- Job: catch what is spilled from vials on a turning carousel and lead it to a drain. Users lift the tray out and wash it.
- Datum: carousel axis; z above the bench, in mm.
- Support: a ledge with a bore of 291, top at z 90.5, inside a surround of 298 that rises to z 94.
- On the rim, at z 92, stands a cover 294 across that weighs 2.7 N.
- Over the rim, 34° to the right of straight back: a fixed nose 21 wide, underside at z 95, reaching in to radius 143.
- Above: the turning platform, radius 140, underside at z 90.
- In the middle: a shaft flange 30 across, z 84 to 90, over which the tray must lift.
- Below: a pulley within radius 36 reaches z 77.
- Drain: a 90° countersink, 14 across at z 77.5, lying 14 right of the axis and 130 in front.
- Liquids: water, methanol, acetonitrile.
- 800 are needed a year.

Polypropylene withstands all three liquids, and a shallow tray with one wall thickness suits thermoforming. The wall is 1.5 mm, the sides have 3° of draft and the floor's edge is rounded, so the sheet draws evenly and the tray wipes clean. Rim and holes are routed afterwards.

The floor falls 1° toward the front, 4.8 mm from the back edge to the drain. There it ends in a funnel with a 5 mm hole. The funnel's outside is a 90° cone that enters the countersink with 0.4 mm to spare all round, so the tray lifts off without a joint to undo.

The shaft passes a 34 mm hole, 2 mm clear of its flange. A collar round the hole rises to z 88, 5 mm above the floor and 2 mm below the platform. If the funnel's hole is blocked, the tray holds about 61,000 mm² x 5 mm = 0.3 litres before any runs down the shaft.

The rim is 296 mm across and rests on 2.5 mm of the ledge. It lies 3 mm under the nose, so the tray can't go straight up. The side opposite the nose is raised first, by about 45 mm (9°), which takes the tray over the shaft; then it is drawn forward from under the nose.

Rim and collar give fingers no hold: the rim lies 2 mm below the top of its surround with a gap of 1 mm, and the collar slopes at 45°. So the floor has a grip: a hollow rib formed upward, 30 mm long and 10 mm wide, its top at z 88 like the collar's, running from radius 80 to 110 opposite the nose. It stands 6 mm above the floor, with 3° of draft like the sides. The tray weighs about 1 N, so finger and thumb can raise it by the rib until the rim is free to hold.

CAD program (build123d, mm):

```python
"""Spill tray."""

from build123d import *

DRAIN = (-6, -198)
CENTRE = (-20, -68)
RECESS_R = 149
SPILL_R, SPILL_Z, SPILL_T, SPILL_FALL, SPILL_HOLE, COLLAR_Z, FUNNEL_Z, FUNNEL_HOLE = 143, 83, 1.5, 1, 34, 88, 76, 5  # the floor falls 1 degree to the drain
COVER_Z = 92
RAY_ANGLE = 34  # the nose, to the right of straight back
GRIP_R, GRIP_W, GRIP_DRAFT = (79.5, 110.5), 11, 3  # at the foot; the draft leaves 30 x 10 on top
CUT = Mode.SUBTRACT


def boss(d, z0, z1, at=((0, 0),), on=Plane.XY, mode=Mode.ADD):
    with Locations(*[on.location * Pos(u, v, (z0 + z1) / 2) for u, v in at]):
        Cylinder(d / 2, abs(z1 - z0), mode=mode)


def bore(d, z0, z1, at=((0, 0),), on=Plane.XY):
    boss(d, z0, z1, at, on, CUT)


def outline(points, r=0, corners=None):
    with BuildSketch() as shape:
        Polygon(*points, align=None)
        if r:
            fillet([shape.vertices().sort_by_distance((*points[k], 0))[0] for k in corners or range(len(points))], r)
    return shape.sketch


def turned(outside, inside=0):
    """A piece about z; inside is a bore's diameter or outline."""
    if not isinstance(inside, list):
        inside = [(inside / 2, outside[0][1]), (inside / 2, outside[-1][1])]
    with BuildPart() as part:
        revolve(Plane.XZ * outline(outside + inside[::-1]), Axis.Z)
    return part.part


def spill_form(by):
    """The room in the spill tray, or with by its outside."""
    low, slant, drain = FUNNEL_Z - by, 0.41 * by, (DRAIN[0] - CENTRE[0], DRAIN[1] - CENTRE[1])
    half = [(0, 70), (SPILL_R - 1.2 + by, 70), (SPILL_R + by, COVER_Z - by), (170, COVER_Z - by), (170, 100), (0, 100)]
    with BuildPart() as form:
        revolve(Plane.XZ * outline(half, 2 - by, [2]), Axis.Z)
        split(bisect_by=Plane(Pos(Z=SPILL_Z - by) * Rot(X=SPILL_FALL)))
        fillet(form.faces().sort_by(Axis.Z)[0].edges(), 2.5 + by)
        add(turned([(31 - slant, COLLAR_Z - by - 10), (21 - slant, COLLAR_Z - by)]), mode=CUT)  # collar round the shaft
        near, far, side = GRIP_R[0] + by, GRIP_R[1] - by, GRIP_W / 2 - by
        grip = outline([(-side, -far), (side, -far), (side, -near), (-side, -near)], 3 - by)
        extrude(Pos(Z=COLLAR_Z - 10) * Rot(Z=-RAY_ANGLE) * grip, 10 - by, dir=(0, 0, 1), mode=CUT, taper=GRIP_DRAFT)  # hollow rib to lift the tray by, opposite the nose
        add(Pos(*drain) * turned([(3 + slant, low), (10 + slant, low + 7)]))  # funnel
    return form.part


with BuildPart() as tray:
    boss(2 * RECESS_R - 2, FUNNEL_Z - 3, COVER_Z + 1)
    add(spill_form(SPILL_T), mode=Mode.INTERSECT)
    add(spill_form(0), mode=CUT)
    bore(SPILL_HOLE, SPILL_Z, COVER_Z)
    bore(FUNNEL_HOLE, FUNNEL_Z - SPILL_T, FUNNEL_Z, [(DRAIN[0] - CENTRE[0], DRAIN[1] - CENTRE[1])])

result = tray.part
```
